Where a servo's lead leaves the case, something must take the tugs and keep out splashes. Heights are from the servo's base, in mm; depth is measured inward from the case's end face.
- Lead: three PVC wires of 1.25 side by side, centred at height 7.7, soldered to a board inside.
- Bottom cover: the end wall is 1.25 deep, with a notch from height 6.3 up to the joint at 10. The notch is 5.6 wide at its foot and opens 3° on each side.
- Middle case: behind that wall a 0.85 thick spigot hangs down to height 8.8.
- Case seal: a silicone gasket runs round the outside of the spigot, in a groove 0.75 wide. It bears on a step of the cover at height 9.8, and where the notch breaks that step, on this part.
- Inside, a potentiometer begins 5.2 from the end face, and the board's top is at height 3.8.
- A 20 N pull must not reach the solder, and the wires must not kink at the wall.
- It goes in with the board, before the bottom cover is fitted. 100,000 a year.

Soft TPE moulded straight over the three wires grips them along their whole passage and leaves no gap for water, if its grade is one made to bond to PVC. Common grades only shrink onto the wires, which could then slip through. A separate grommet would have to be threaded on and could slide.

A pull is caught twice. A collar 2.25 mm thick and 8.6 mm wide sits behind the cover's wall, wider than the notch's foot by 1.5 mm on each side. On top of it a hook 4.4 mm wide rises behind the spigot of the middle case. Whether soft material holds 20 N this way still has to be tested.

The neck is 0.15 mm larger than the notch at its foot and sides, so the cover squeezes it as it closes. Its top is stepped down to height 9.8 like the cover's, and the case seal presses on it there. Outside, a flange of 7.4 × 4.2 mm covers the notch's foot and sides. From there a nose 4.4 mm long tapers from 6.2 × 3.3 to 5.4 × 2.7 mm, so stiffness falls off gradually and the wires bend over a length instead of at an edge.

The part in build123d (millimetres):

```python
"""Strain relief, where it sits in the servo: Z = 0 is the base, X = 0 the middle of the case's length. The case's end face is at X = -20.4, and depth runs from there toward +X."""

import math
from build123d import *

LENGTH = 40.8
EDGE_R = 0.5
BOSS_DRAFT = 1
LOWER_SEAM = 10
SPIGOT_L, SPIGOT_W, SPIGOT_CUT, SPIGOT_R, SPIGOT_T, SPIGOT_PLAY = 38.1, 17.5, 5.05, 3, 0.85, 0.1
LOWER_SPIGOT_H = 1.2
SEAL_GROOVE_W = 0.75
SEAL_STEP_H = 0.2
LEAD_IN = 0.3
PILOT_PLAY = 0.05
LEAD_Z, WIRE_D, RIBBON_WEB = 7.7, 1.25, 0.5
FLANGE_W, FLANGE_H, FLANGE_T = 7.4, 4.2, 1.3
NOSE_ROOT, NOSE_TIP, NOSE_L = (6.2, 3.3), (5.4, 2.7), 4.4
NECK_WIDTH, NECK_FOOT, NECK_SQUEEZE = 5.6, 6.3, 0.15
COLLAR_T, COLLAR_SIDE, COLLAR_DROP, HOOK_W = 2.2, 1.5, 1.2, 4.4  # it hooks behind the cover's wall and the case's spigot
DOWN = (0, 0, -1)


def level(z):
    return Plane.XY.offset(z)


def spigot_outline(z, grow=0):
    """The eight-sided outline of the middle case's spigot at height z, moved outward all round by `grow`."""
    with BuildSketch(level(z)) as outline:
        Rectangle(SPIGOT_L + 2 * grow, SPIGOT_W + 2 * grow)
        chamfer(outline.vertices(), SPIGOT_CUT + (2 - math.sqrt(2)) * grow)
        fillet(outline.vertices(), SPIGOT_R + grow)
    return outline.sketch


def lead_notch(grow=0):
    """The notch in the bottom cover's end wall that takes the strain relief."""
    with BuildPart() as notch:
        with BuildSketch(Plane.YZ.offset(-LENGTH / 2)), Locations((0, NECK_FOOT - grow)):
            Trapezoid(NECK_WIDTH + 2 * grow, LOWER_SEAM - NECK_FOOT + grow, 90 + 3 * BOSS_DRAFT, align=(Align.CENTER, Align.MIN))
        extrude(amount=(LENGTH - SPIGOT_L) / 2)
    return notch.part


def ribbon(beyond=0):
    """The lead's three wires where the strain relief is moulded over them, and so far beyond each end."""
    with BuildPart() as lead:
        with BuildSketch(Plane.YZ.offset(-SPIGOT_L / 2 + COLLAR_T + beyond)), Locations((0, LEAD_Z)):
            Rectangle(2 * WIRE_D, RIBBON_WEB)
            with GridLocations(WIRE_D, 0, 3, 1):
                Circle(WIRE_D / 2)
        extrude(amount=-((LENGTH - SPIGOT_L) / 2 + COLLAR_T + FLANGE_T + NOSE_L + 2 * beyond))
    return lead.part


outside, inside = -LENGTH / 2, -SPIGOT_L / 2 + COLLAR_T
foot, top = NECK_FOOT - COLLAR_DROP, LOWER_SEAM - LOWER_SPIGOT_H
with BuildPart() as relief:
    for x, size in ((outside - FLANGE_T, NOSE_ROOT), (outside - FLANGE_T - NOSE_L, NOSE_TIP)):
        with BuildSketch(Plane.YZ.offset(x)), Locations((0, LEAD_Z)):
            RectangleRounded(*size, EDGE_R)
    loft(ruled=True)
    with BuildSketch(Plane.YZ.offset(outside)), Locations((0, LEAD_Z)):
        RectangleRounded(FLANGE_W, FLANGE_H, EDGE_R)
    extrude(amount=-FLANGE_T)
    # neck, collar and the hook behind the spigot
    add(lead_notch(NECK_SQUEEZE))
    extrude(spigot_outline(LOWER_SEAM, SEAL_GROOVE_W), SEAL_STEP_H, dir=DOWN, mode=Mode.SUBTRACT)
    with BuildSketch(level(foot)):
        add(spigot_outline(0, PILOT_PLAY))
        with Locations((inside, 0)):
            Rectangle(2 * COLLAR_T, NECK_WIDTH + 2 * COLLAR_SIDE, align=(Align.MAX, Align.CENTER), mode=Mode.INTERSECT)
    extrude(amount=top - foot)
    with Locations((inside, 0, top)):
        Box(COLLAR_T - SPIGOT_T - SPIGOT_PLAY, HOOK_W, LOWER_SPIGOT_H, align=(Align.MAX, Align.CENTER, Align.MIN))
    chamfer(relief.edges().filter_by(Axis.Y).group_by(Axis.Z)[-1].sort_by(Axis.X)[-2], LEAD_IN)
    add(ribbon(), mode=Mode.SUBTRACT)

result = relief.part
```
